A coil spring pushes a current-carrying brush up against a turning table. This part holds the spring's lower end. Depths are from the lower edge of the live brush guide above.

- Spring: 21 mm outside, 18 mm inside, upright, its end 55.8 mm down. It pushes with 19 N, and up to 25 N when the brush is forced down. It must not slip sideways.
- Insulating plate: its face lies 18 mm behind the spring's axis, with M4 threads in line with that axis, 18 and 35 mm down.
- Two fixed screw heads on 12 mm washers stand 4.9 mm off the plate, 16.5 mm to the right and 24.5 mm to the left of the axis. They are 34 mm down at first and 54 mm down when the holder has been raised for wear. They must pass freely.
- This part must stay dead: at least 10 mm from the guide. An acetal pusher, 9 mm thick, parts the spring from the live brush.
- Indoors; 300 a year.

One piece of 1.2 mm DC01 sheet, laser cut, folded and zinc plated, makes the bracket and locates the spring.

- Two tabs are bent up from the floor inside the spring. Their corners reach 7.9 mm from its axis, within its 9 mm inner radius. Cheeks 22.4 mm apart stand outside it and stiffen the floor.
- The back strip is 16 mm wide and takes two M4 screws through 4.5 mm holes. It ends 12 mm below the live guide.
- The right washer comes within 10.5 mm of the axis, where it would hit a cheek. So the cheeks start 6 mm off the plate, and the 4.9 mm head passes behind them. Only the 16 mm neck joins floor and back there, 2.5 mm clear of the washer.

That neck is also the weakest section. At 25 N its bend sees 25 × 17.4 / (16 × 1.2² / 6) = 113 MPa, below DC01's yield of at least 140 MPa.

CAD program (CadQuery, mm):

```python
"""Spring seat.

The origin lies on the spring's axis, at the underside of the seat's floor, 57 mm below the guide's lower edge.
z points up, and the insulating plate lies toward -y. SEAT_BOTTOM, SEAT_TOP and SEAT_SCREW_ZS are heights
above the machine's floor, where the guide's lower edge is at 567.
"""

import cadquery as cq

CLEAR = {3: 3.4, 4: 4.5, 5: 5.5, 6: 6.6, 8: 9, 10: 11, 12: 13.5, 16: 17.5}  # ISO 273 medium
GUARD_REAR = 237
INSULATOR_T = 6
INSULATOR_FACE = GUARD_REAR + INSULATOR_T
BRUSH_Y = 261
SEAT_T, SEAT_BOTTOM = 1.2, 510
SEAT_TOP, SEAT_SCREW_ZS = 555, (532, 549)  # it ends short of the live guide, and so carries no voltage
SEAT_W, SEAT_BACK_W, SEAT_FRONT, SEAT_CHEEK_H, SEAT_CHEEK_NOSE_H = 20, 16, 13, 16, 5
SEAT_CHEEK_REAR, SEAT_CHEEK_KNEE, SEAT_CHEEK_NOSE = -12, -8, 10  # from the spring's axis
SEAT_TAB_W, SEAT_TAB_H, SEAT_TAB_ROOT = 6, 4.5, 8.5  # two tabs stand inside the spring's end


def folded(foot, heel, top, width):
    """A strip that lies from y = foot to y = heel and there bends up to z = top."""
    t = SEAT_T
    s = t if foot > heel else -t
    return (
        cq.Workplane("YZ")
        .moveTo(foot, 0)
        .lineTo(heel + 2 * s, 0)
        .tangentArcPoint((heel, 2 * t), relative=False)
        .lineTo(heel, top)
        .lineTo(heel + s, top)
        .lineTo(heel + s, 2 * t)
        .tangentArcPoint((heel + 2 * s, t), relative=False)
        .lineTo(foot, t)
        .close()
        .extrude(width / 2, both=True)
    )


back, side, high = INSULATOR_FACE - BRUSH_Y, SEAT_W / 2 + 2 * SEAT_T, SEAT_CHEEK_H
slant = [(SEAT_CHEEK_KNEE, high), (SEAT_CHEEK_NOSE, SEAT_CHEEK_NOSE_H), (SEAT_CHEEK_NOSE, high)]
cheek_length = SEAT_CHEEK_NOSE - SEAT_CHEEK_REAR

# floor and cheeks
inside = (
    cq.Workplane("XY", origin=(0, SEAT_CHEEK_REAR, SEAT_T))
    .box(2 * (side - SEAT_T), cheek_length, high, centered=(True, False, False))
    .edges("|Y and <Z")
    .fillet(SEAT_T)
)
seat = (
    cq.Workplane("XY", origin=(0, SEAT_CHEEK_REAR, 0))
    .box(2 * side, cheek_length, high, centered=(True, False, False))
    .edges("|Y and <Z")
    .fillet(2 * SEAT_T)
    .cut(inside)
    .cut(cq.Workplane("YZ").polyline(slant).close().extrude(side, both=True))
)
seat = seat.union(cq.Workplane("XY").box(SEAT_W, SEAT_FRONT, SEAT_T, centered=(True, False, False)))

# back
seat = seat.union(folded(0, back, SEAT_TOP - SEAT_BOTTOM, SEAT_BACK_W))

# tabs, in their opening
seat = seat.cut(cq.Workplane("XY").box(SEAT_TAB_W + 2 * SEAT_T, 2 * SEAT_TAB_ROOT + SEAT_T, 2 * SEAT_T))
tab = folded(-SEAT_TAB_ROOT - SEAT_T, 2 * SEAT_T - SEAT_TAB_ROOT, SEAT_TAB_H, SEAT_TAB_W)
seat = seat.union(tab).union(tab.mirror("XZ"))

# screw holes
screws = (
    cq.Workplane("XZ", origin=(0, back, 0))
    .pushPoints([(0, z - SEAT_BOTTOM) for z in SEAT_SCREW_ZS])
    .circle(CLEAR[4] / 2)
    .extrude(-SEAT_T)
)
result = seat.cut(screws)
```
